Inside a drone's floor, along each side plate, a member must lead the landing gear's forces into that 2 mm plate. Lengths are from the middle of the battery bay. Two M4 screws from the landing gear come up through the floor at -27 and +19 mm, and two M3 screws from the cargo rails at ±64 mm, all 4 mm inward of the side plate. A hard landing pushes up with 1.6 kN; a landing on one skid pulls the two M4 screws down with 0.6 kN together. There is room for 10 mm of width, as far as a circuit board, 12 mm of height, and 182 mm of length. Left and right sides need one each, 400 a year in all.

The load turns a corner here, from vertical screws into an upright plate, and a plain bar with threads in two directions does that. It is sawn from 8 x 10 mm 6061-T6 to 140 mm, then drilled and tapped.

At 8 mm wide, the vertical threads run down its middle, 4 mm from the side plate, and 2 mm stay free beside the board. The M4 threads use the full 10 mm height and take 0.3 kN each.

Six M3 screws at 22 mm pitch join it to the side plate. A hard landing puts 1.6 kN / 6 = 270 N on each, spread along the thin plate instead of at one point. The pitch also keeps the crossing holes apart; the closest pair has 2.5 mm of metal between.

All threads go right through, so the same bar serves the left and the right side.

The part in OpenSCAD (millimetres):

```openscad
// Sill. Lies on the floor along a side plate, and leads the push and pull of the leg and the cargo straight into it. It fits either side.
// The middle of the battery bay is at y = 4 here, not at the origin.

$fn = 96;

SILL_L = 140;
SILL_H = 10;
SILL_SCREWS = 6;
SILL_PITCH = 22;
BATTERY_Y = 4;
RAIL_W = 8;
SILL_RUN = 64;
LEG_BOLT_Y = 23;
eps = 0.01;

SILL_BOLTS = [for (k = [0 : SILL_SCREWS - 1]) BATTERY_Y + (k - (SILL_SCREWS - 1) / 2) * SILL_PITCH];
SILL_TAPS = [
    for (s = [1, -1]) [4, s * LEG_BOLT_Y],
    for (s = [1, -1]) [3, BATTERY_Y + s * SILL_RUN]
];

difference() {
    translate([-RAIL_W / 2, BATTERY_Y - SILL_L / 2, 0])
        cube([RAIL_W, SILL_L, SILL_H]);

    for (tap = SILL_TAPS)
        translate([0, tap[1], -eps])
            cylinder(d = tap[0], h = SILL_H + 2 * eps);

    for (y = SILL_BOLTS)
        translate([0, y, SILL_H / 2])
            rotate([0, 90, 0])
                cylinder(d = 3, h = RAIL_W + 2 * eps, center = true);
}
```
